Circuit boards on a worn backpack need a removable cover against rain and knocks. The folded metal tray behind them, measured from its bottom edge and rear face, has side lips 210 mm apart outside, 20 mm deep, from 10 to 266 mm up, with M3 nuts 12 mm deep at 32 and 242 mm; its floor is 194 mm wide and 62 mm deep; a foam strip, 200 × 5 × 3 mm, lies on the face just above the lips and must be squeezed to 2 mm. A battery holder starts at 275 mm, and a heavy cable runs down the left side, 44 mm deep, to be tied at 147 and 222 mm. Five are needed a year.

A deep box with webs and cable loops at five a year suits printing in PA12 powder, which needs no mould and no draft.

The cover laps the lips from outside with 0.3 mm a side and has 2 mm walls, so it is 214.6 mm wide. It is 272 mm high and ends 3 mm under the battery holder. The floor is narrower than the box, so small webs close both lower corners beside it.

Along the top, an inner flange has a recess that stands 2 mm off the tray and squeezes the 3 mm foam by a third. Water running down the tray stops there.

Four 3.4 mm holes take M3 screws from the sides. Two bridges on the left wall, each with a 5 × 2.5 mm tunnel, hold the cable ties. The top and side edges of the back are rounded at 6 mm, since the pack brushes past steelwork; the roof's two short side edges and the lower rim are square.

CAD program (CadQuery, mm):

```python
"""Pack cover."""

import cadquery as cq

PACK_HALF = 105
PACK_LOW = -52
PACK_HIGH = 220
PACK_DEEP = 64
PACK_T = 2
PACK_SCREWS = (-20, 190)
CLEAR = {3: 3.4, 4: 4.5, 5: 5.5, 6: 6.6, 8: 9}


def block(x0, x1, y0, y1, z0, z1):
    """A box between two limits along each axis."""
    return cq.Workplane("XY").box(x1 - x0, y1 - y0, z1 - z0, centered=False).translate((x0, y0, z0))


LIP_SCREW = 14
LIP_ENDS = (PACK_LOW + 10, PACK_HIGH - 6)
FLOOR_HALF = PACK_HALF - 8
SEAM = 0.3
GASKET_HALF = 100
GASKET_GAP = 2


def tie_bridge(x, y, z):
    """A bridge on a left wall, for a cable tie round a lead that runs along z."""
    bridge = block(x - 1, x + 5, y - 6, y + 6, z - 6, z + 6).edges("|X").fillet(2)
    return bridge.cut(block(x, x + 2.5, y - 7, y + 7, z - 2.5, z + 2.5))


COVER_HALF, LEAD_TIES = PACK_HALF + SEAM + 2, (46, (170, 95))


def make_pack_cover():
    """Laps the tray's lips, closes the corners beside its floor, and presses a rain seal along the top.

    z = 0 lies 52 above the tray's bottom edge, and y = 0 on its front face, 2 ahead of the rear face.
    """
    deep, wall, front = PACK_DEEP + SEAM + 2, 2, PACK_T + SEAM
    cover = (
        block(-COVER_HALF, COVER_HALF, front, deep, PACK_LOW, PACK_HIGH)
        .faces(">Y").edges("not <Z").fillet(6)
    )
    room = (
        block(wall - COVER_HALF, COVER_HALF - wall, 0, deep - wall, PACK_LOW - 1, PACK_HIGH - wall)
        .faces(">Y").edges("not <Z").fillet(4)
    )
    cover = cover.cut(room)

    corner = (FLOOR_HALF + SEAM, COVER_HALF - 1)
    rounded = (
        block(-COVER_HALF, COVER_HALF, -10, deep, PACK_LOW, PACK_LOW + PACK_T)
        .edges("|Z").fillet(6)
    )
    closure = (
        block(*corner, front, deep - 1.9, PACK_LOW, PACK_LOW + PACK_T)
        .intersect(rounded)
        .union(block(*corner, front, front + wall, PACK_LOW, LIP_ENDS[0] - SEAM))
    )
    cover = cover.union(closure).union(closure.mirror("YZ"))

    cover = cover.union(
        block(1 - COVER_HALF, COVER_HALF - 1, front, PACK_T + GASKET_GAP + wall, LIP_ENDS[1] + SEAM, PACK_HIGH - 1)
    )
    cover = cover.cut(block(-GASKET_HALF, GASKET_HALF, 0, PACK_T + GASKET_GAP, LIP_ENDS[1], PACK_HIGH))

    screws = (
        cq.Workplane("YZ")
        .pushPoints([(LIP_SCREW, z) for z in PACK_SCREWS])
        .circle(CLEAR[3] / 2)
        .extrude(COVER_HALF + 1, both=True)
    )
    cover = cover.cut(screws)

    for z in LEAD_TIES[1]:
        cover = cover.union(tie_bridge(COVER_HALF, LEAD_TIES[0], z))
    return cover


result = make_pack_cover()
```
